Needed at 40,000 a year, this propeller pumps at least 10 m³/h of gritty pool water at 2,800 rpm, and must also survive turning backward behind a closed outlet, where it may take no more than about 0.12 N m; a jam can bring 0.5 N m. One sits at each end of the motor's shaft, and pumps outward when it turns clockwise, seen from outside. Its seat is a 7 mm shaft with a flat 2.7 mm from the axis, which runs 7 mm inward from a shoulder; beyond the shoulder an M5 thread reaches 10 mm outward. Measured from that shoulder, a straight 62 mm bore surrounds it from 8.1 mm inward to 10.9 mm outward.

Torque behind the closed outlet limits the blades, so they are few, narrow and of fine pitch: three blades, each 40 degrees wide, with 36 mm pitch. Without slip they move 0.036 m × 46.7 rev/s × 2,626 mm² = 16 m³/h, which leaves room for losses above the 10 asked.

The diameter is 60 mm, 1 mm clear of the bore all round. Measured along the axis, blades thin from about 3.2 mm at the root to 1.8 mm at the tip, and to half of that at their edges. They stand at about 36 degrees at the hub, so square to its face the root is only 2.5 mm thick in the middle of the chord. Glass-filled polypropylene gives stiffness and takes up hardly any water.

The blades don't overlap when seen along the axis, so the mould opens straight, without slides. A D-shaped bore takes the torque. Its 2 mm floor is clamped against the shaft's shoulder by a nut, which sits in a recess of the 16 mm hub.

The model, in build123d:

```python
"""Propeller. Right-handed at both ends of the shaft: one blows its outlet open while the other draws its outlet shut.

z = 0 is the hub's inner end, 6.5 inward from the shaft's shoulder, and z runs outward.
JOURNAL_END, PROPELLER_AT and PROPELLER_SEAT are measured from the middle of the shaft.
"""

from math import cos, radians, sin
from build123d import *

SHAFT_D = 12
JOURNAL_D = 7
JOURNAL_END = 73.5
SHAFT_FLAT = 2.7
SHAFT_THREAD_D = 5
PROPELLER_D, PROPELLER_HUB_D, PROPELLER_L, PROPELLER_AT, PROPELLER_SEAT = 60, 16, 15.5, 67, 75.5
BLADES, BLADE_PITCH, BLADE_SPAN, BLADE_CAMBER, BLADE_TIP_R = 3, 36, 40, 1.2, 5
BLADE_ROOT_T, BLADE_TIP_T, BLADE_THINNING = 3.2, 1.8, 0.5  # thickness along the axis in the middle of the chord, and the share of it that the edges lose
BLADE_FROM = PROPELLER_HUB_D / 2 - 1.2


def rounded_polygon(corners, inset=0):
    """A face through corners (x, y) or (x, y, radius), drawn in by inset."""
    points = [Vector(c[:2]) for c in corners]
    sense = 1 if sum(a.cross(b).Z for a, b in zip(points, points[1:] + points[:1])) > 0 else -1
    moved = []
    for before, here, after, corner in zip(points[-1:] + points, points, points[1:] + points[:1], corners):
        a, b = (here - before).normalized(), (after - here).normalized()
        radius = corner[2] - (inset if sense * a.cross(b).Z > 0 else -inset) if len(corner) == 3 else 0
        moved.append((here + Vector(0, 0, sense * inset).cross(a + b) / (1 + a.dot(b)), radius))
    with BuildSketch() as shape:
        Polygon(*[(p.X, p.Y) for p, _ in moved], align=None)
        for p, radius in moved:
            if radius > 0:
                fillet(shape.vertices().sort_by_distance(p)[0], radius)
    face = shape.face()
    return face if face.normal_at().Z > 0 else -face


def turned(corners):
    """A solid of revolution about z, from corners (r, z) or (r, z, radius)."""
    with BuildPart() as body:
        revolve(Plane.XZ * rounded_polygon(corners), Axis.Z)
    return body.part


def helicoid(section, span):
    """A sector of the propeller's screw surface, hollow toward the outlet; section(turn) gives the corners (r, z) about it."""
    with BuildPart() as sector:
        for k in range(-3, 4):
            turn = span * k / 6
            rise = BLADE_PITCH * turn / 360 + BLADE_CAMBER * (2 * turn / BLADE_SPAN) ** 2
            with BuildSketch(Plane.XZ.rotated((0, 0, turn))):
                with Locations((0, PROPELLER_L / 2 + rise)):
                    Polygon(*section(turn), align=None)
        loft()
    return sector.part


def blade_section(turn):
    """It thins from the root to the tip, and from the middle of the chord to both edges."""
    half, outer = (1 - BLADE_THINNING * (2 * turn / BLADE_SPAN) ** 2) / 2, PROPELLER_D / 2 + 1
    return [(BLADE_FROM, -half * BLADE_ROOT_T), (outer, -half * BLADE_TIP_T), (outer, half * BLADE_TIP_T), (BLADE_FROM, half * BLADE_ROOT_T)]


def blade_outline():
    r, half = PROPELLER_D / 2, BLADE_SPAN / 2
    with BuildSketch() as outline:
        Circle(r)
        add(rounded_polygon([(0, 0), *[(2 * r * cos(radians(a)), 2 * r * sin(radians(a))) for a in (-half, half)]]), mode=Mode.INTERSECT)
        fillet(outline.vertices().filter_by(lambda v: v.X > 1 and abs(v.Y) > 1), BLADE_TIP_R)
    return outline.face()


hub, eye, seat = PROPELLER_HUB_D / 2, SHAFT_THREAD_D / 2 + 0.1, PROPELLER_SEAT - PROPELLER_AT
with BuildPart() as blade:
    add(helicoid(blade_section, BLADE_SPAN + 6))
    extrude(blade_outline(), 2 * PROPELLER_L, both=True, mode=Mode.INTERSECT)
with BuildPart() as propeller:
    add(turned([(eye, 0), (hub - 0.15, 0), (hub, PROPELLER_L / 2), (hub - 0.15, PROPELLER_L), (hub - 1.4, PROPELLER_L), (hub - 1.5, seat), (eye, seat)]))
    with PolarLocations(0, BLADES):
        add(blade.part)
    with BuildSketch():  # D-shaped bore; the nut clamps its floor against the shaft's shoulder
        Circle(JOURNAL_D / 2 + 0.08)
        with Locations((SHAFT_FLAT + 0.08, 0)):
            Rectangle(SHAFT_D, SHAFT_D, align=(Align.MIN, Align.CENTER), mode=Mode.SUBTRACT)
    extrude(amount=JOURNAL_END - PROPELLER_AT, mode=Mode.SUBTRACT)

result = propeller.part
```
